A digging drum turns round its own drive. The part wanted here connects the drive's hub, deep inside the drum, to the drum's end plate, and keeps soil off the drive. Distances run from the hub's face back along the drive.

- Hub: 64 mm spigot, 3 mm long; twelve M5 threads on 90 mm.
- The drive behind the hub is 108 mm across.
- End plate: 114 mm hole, outer face at 53 mm, six M5 threads on 150 mm.
- A fixed guard tube, 116 mm outside and 112 inside, covers the rest of the drive and ends at 57.5 mm.
- A rubber V-ring on that tube presses on a plane at 60 mm, out to 129 mm diameter.
- Peak torque 191 N m. Abrasive soil all round. Eight a year.

Between a 108 mm drive and a 114 mm hole there are 3 mm on each side for two gaps and a wall. The cup is 113.8 mm outside and 110 inside, so the wall is 1.9 mm. Torque hardly loads it: 191,000 / (2π x 56² x 1.9) = 5 MPa.

The closed floor is 6 mm thick, with a recess for the hub's spigot, and seals the drive from the soil in the drum. At the open end a 7 mm flange lies on the end plate and takes its six screws. Its outer face is the plane at 60 mm, where the V-ring runs. The guard tube enters a 117 mm mouth by 2.5 mm, with 0.5 mm of gap all round, so grit has to turn a corner behind the seal.

It is turned from 6061-T6, the outside first, then the rim and the deep hollow.

The model, in build123d:

```python
"""Drum cup. Reaches into the drum to the hub of its drive; z = 0 is that hub's face."""

from dataclasses import dataclass
from build123d import *

CLEAR = {3: 3.4, 4: 4.5, 5: 5.5, 6: 6.6, 8: 9}
LEAD_IN = 0.4
WELDMENT_SLIP = 0.2


@dataclass(frozen=True)
class Drive:
    """One size of joint drive. z runs back from the face of its hub."""

    name: str
    frame: str  # the size whose motor and housing it takes
    gear: int
    hub_d: float
    hub_t: float
    link_pcd: float
    land_d: float
    out_d: float
    out_bore: float
    out_pcd: float
    out_screw: int
    out_count: int
    barrel_d: float
    barrel_len: float
    flange_d: float
    flange_t: float
    case_pcd: float
    case_screw: int
    case_count: int
    pilot_d: float
    plate_d: float
    stator_d: float
    rotor_d: float
    body_d: float
    nose_d: float
    mount_t: float

    @property
    def face(self):
        return self.hub_t + 13

    @property
    def barrel(self):
        return self.face + 1

    @property
    def front(self):
        return self.barrel + self.barrel_len

    @property
    def rear(self):
        return self.front + self.flange_t


SMALL = Drive("Small", "Small", gear=25, hub_d=102, hub_t=8, link_pcd=90, land_d=66, out_d=60, out_bore=20, out_pcd=42, out_screw=8, out_count=8,
              barrel_d=86, barrel_len=25, flange_d=107, flange_t=10, case_pcd=96, case_screw=5, case_count=8, pilot_d=67,
              plate_d=72, stator_d=68, rotor_d=39, body_d=78, nose_d=108, mount_t=10)
LINK_SCREWS = 12
SPIGOT_D = 64
SPIGOT_LEN = 3
MOUNT_FACE = 50
LINK_IN, PLATE_T = 100, 5
LINK_OUT = LINK_IN + PLATE_T
SMALL_MOUNT = SMALL.rear + MOUNT_FACE
FLARE_RISE = 17
CHEEK_IN = LINK_OUT + FLARE_RISE
SLICES = 3
SLICE_W = 54
DIVIDER_T, DRUM_END_T = 2, 5
DRUM_CUP_D, DRUM_CUP_BODY, DRUM_CUP_BORE, DRUM_CUP_PCD, DRUM_CUP_FLOOR, DRUM_CUP_T, DRUM_CUP_RIM = 190, 114, 110, 150, 6, 7, 12
GUARD_D = 116
GUARD_T = 4
GUARD_LAP = 2.5
GUARD_GAP = 0.5
DRUM_FROM = 10 - CHEEK_IN
DRUM_TO = DRUM_FROM + 2 * DRUM_END_T + SLICES * SLICE_W + (SLICES - 1) * DIVIDER_T
DRUM_HUB_W = CHEEK_IN - GUARD_T - SMALL_MOUNT
DOWN = (Align.CENTER, Align.CENTER, Align.MAX)


def ring(pcd, count, z=0, start=0, turn=Location()):
    """Places on a bolt circle. The z of a place points out of its hole."""
    return [Rot(0, 0, start + 360 * k / count) * Pos(pcd / 2, 0, z) * turn for k in range(count)]


def on(frame, places):
    return [frame * place for place in places]


def drill(places, d, depth):
    with Locations(*places):
        Cylinder(d / 2, depth, align=DOWN, mode=Mode.SUBTRACT)


def section(*corners, edge=LEAD_IN):
    """Half section of a round piece from (diameter, z) or (diameter, z, chamfer). Square outer corners get a lead-in."""
    points = [Vector(c[0] / 2, 0, c[1]) for c in corners]
    turning = sum(a.cross(b).Y for a, b in zip(points, points[1:] + points[:1]))
    outline = []
    for k, point in enumerate(points):
        before, after = (point - points[k - 1]).normalized(), (points[(k + 1) % len(points)] - point).normalized()
        size = corners[k][2] if len(corners[k]) > 2 else edge
        outer = before.cross(after).Y * turning > 0 and abs(before.dot(after)) < 1e-6 and point.X > 0
        outline += [point - before * size, point + after * size] if outer and size else [point]
    return Face(Wire.make_polygon(outline))


def link_holes(size, z=0, turn=Location()):
    return ring(size.link_pcd, LINK_SCREWS, z, turn=turn)


DRUM_CUP_SCREWS = ring(DRUM_CUP_PCD, 6, start=30)

seat, body, mouth = DRUM_TO - DRUM_HUB_W, DRUM_CUP_BODY - WELDMENT_SLIP, GUARD_D + 2 * GUARD_GAP
face, recess = seat + DRUM_CUP_T, -SPIGOT_LEN - 0.2
step = face - GUARD_LAP - GUARD_GAP
with BuildPart() as part:
    revolve(section((0, -DRUM_CUP_FLOOR), (body, -DRUM_CUP_FLOOR, 1), (body, seat), (DRUM_CUP_D, seat), (DRUM_CUP_D, seat + DRUM_CUP_RIM), (DRUM_CUP_D - 5, seat + DRUM_CUP_RIM),
                    (DRUM_CUP_D - 5, face), (mouth, face), (mouth, step), (DRUM_CUP_BORE, step), (DRUM_CUP_BORE, 0), (SPIGOT_D, 0), (SPIGOT_D, recess), (0, recess)), Axis.Z)
    drill(link_holes(SMALL), CLEAR[5], DRUM_CUP_FLOOR)
    drill(on(Pos(0, 0, face), DRUM_CUP_SCREWS), CLEAR[5], DRUM_CUP_T)

result = part.part
```
